Inside each locking door of an outdoor substation, two flat lock rods slide 25 mm up and down, and each needs a guide near its tip. The rod is 30 mm wide, and its near face runs 40.5 mm behind the back of the door's 2 mm steel sheet; it is slotted for a shoulder screw with an M6 thread 6 mm long, which the guide must hold on the rod's centre line. A pull on the shut door tries to draw that screw away from the door with about 130 N. Fixed door-frame edges lie 21 mm above or below the screw, the seal at the door's edge is 78 mm to one side, and 1800 guides are needed a year.

The screw has to stand 40 mm off a thin sheet, so I bend a strip into a Z: a foot on the door, a riser, and a shelf that holds the screw. The shelf's face is 40 mm up, which leaves the rod 0.5 mm to slide in.

The strip is 6 mm S235. Strength doesn't ask for so much: 130 N x 23 mm on a section modulus of 180 mm³ is 17 MPa at the riser. The thread does, since 6 mm takes the whole length of the M6 screw and no nut has to be welded on.

It is 30 mm wide, so it passes the frame's edges with 6 mm to spare. The foot points away from the shelf and reaches 66 mm from the screw. That keeps it 12 mm clear of the seal, with its edges open to a welding torch.

Laser cutting and two bends make it, and the hole is then tapped.

CAD program (build123d, mm):

```python
"""Rod guide. The screw's axis is the y axis. y = 0 is the outer face of the door's sheet, so the foot lies on the sheet's back at y = 2."""

from build123d import *

SHEET = 2
DRIVE_IN = 36
DRIVE_T = 6
ROD_W = 30
ROD_GUIDE_T = 6
CUT = Mode.SUBTRACT
CENTRE = [(0, 0)]
WAY = {"X": Vector(1, 0, 0), "Y": Vector(0, 1, 0), "Z": Vector(0, 0, 1)}


def across(axis, at):
    return {"X": Plane.YZ.offset(at), "Y": Plane.XZ.offset(-at), "Z": Plane.XY.offset(at)}[axis]


def pad(sketch, axis, start, end, mode=Mode.ADD):
    """Extrudes a sketch along an axis."""
    extrude(across(axis, min(start, end)) * sketch, amount=abs(end - start), dir=WAY[axis], mode=mode)


def wide(size, middle=0):
    return middle - size / 2, middle + size / 2


def circles(d, places=CENTRE):
    with BuildSketch() as sketch:
        with Locations(*places):
            Circle(d / 2)
    return sketch.sketch


def outline(corners):
    """A polygon; a third number rounds that corner."""
    if sum(a[0] * b[1] - a[1] * b[0] for a, b in zip(corners, corners[1:] + corners[:1])) < 0:
        corners = corners[::-1]
    with BuildSketch() as sketch:
        Polygon(*(c[:2] for c in corners), align=None)
        for u, v, r in (c for c in corners if len(c) == 3):
            fillet(sketch.vertices().sort_by_distance((u, v, 0))[0], r)
    return sketch.sketch


def folded(line, t, r=None):
    """The section of a bent sheet: line runs along one face, the metal lies to its left, r is the inside radius."""
    r = r or t
    ways = [(Vector(b) - Vector(a)).normalized() for a, b in zip(line, line[1:])]
    face, back = [], []
    for point, a, b in zip(line, ways[:1] + ways, ways + ways[-1:]):
        other = Vector(point) + Vector(-a.Y - b.Y, a.X + b.X) * (t / (1 + a.dot(b)))
        turn = a.cross(b).Z
        radii = ((), ()) if abs(turn) < 1e-6 else ((r + t,), (r,)) if turn > 0 else ((r,), (r + t,))
        face.append((*point, *radii[0]))
        back.append((other.X, other.Y, *radii[1]))
    return outline(face + back[::-1])


def holes(d, axis, start, end, places=CENTRE):
    pad(circles(d, places), axis, start, end, CUT)


GUIDE_IN = DRIVE_IN + DRIVE_T

with BuildPart() as bracket:
    pad(folded([(15, GUIDE_IN), (-26, GUIDE_IN), (-26, SHEET + ROD_GUIDE_T), (-66, SHEET + ROD_GUIDE_T)], ROD_GUIDE_T), "Z", *wide(ROD_W))
    holes(6, "Y", GUIDE_IN - ROD_GUIDE_T, GUIDE_IN)

result = bracket.part
```
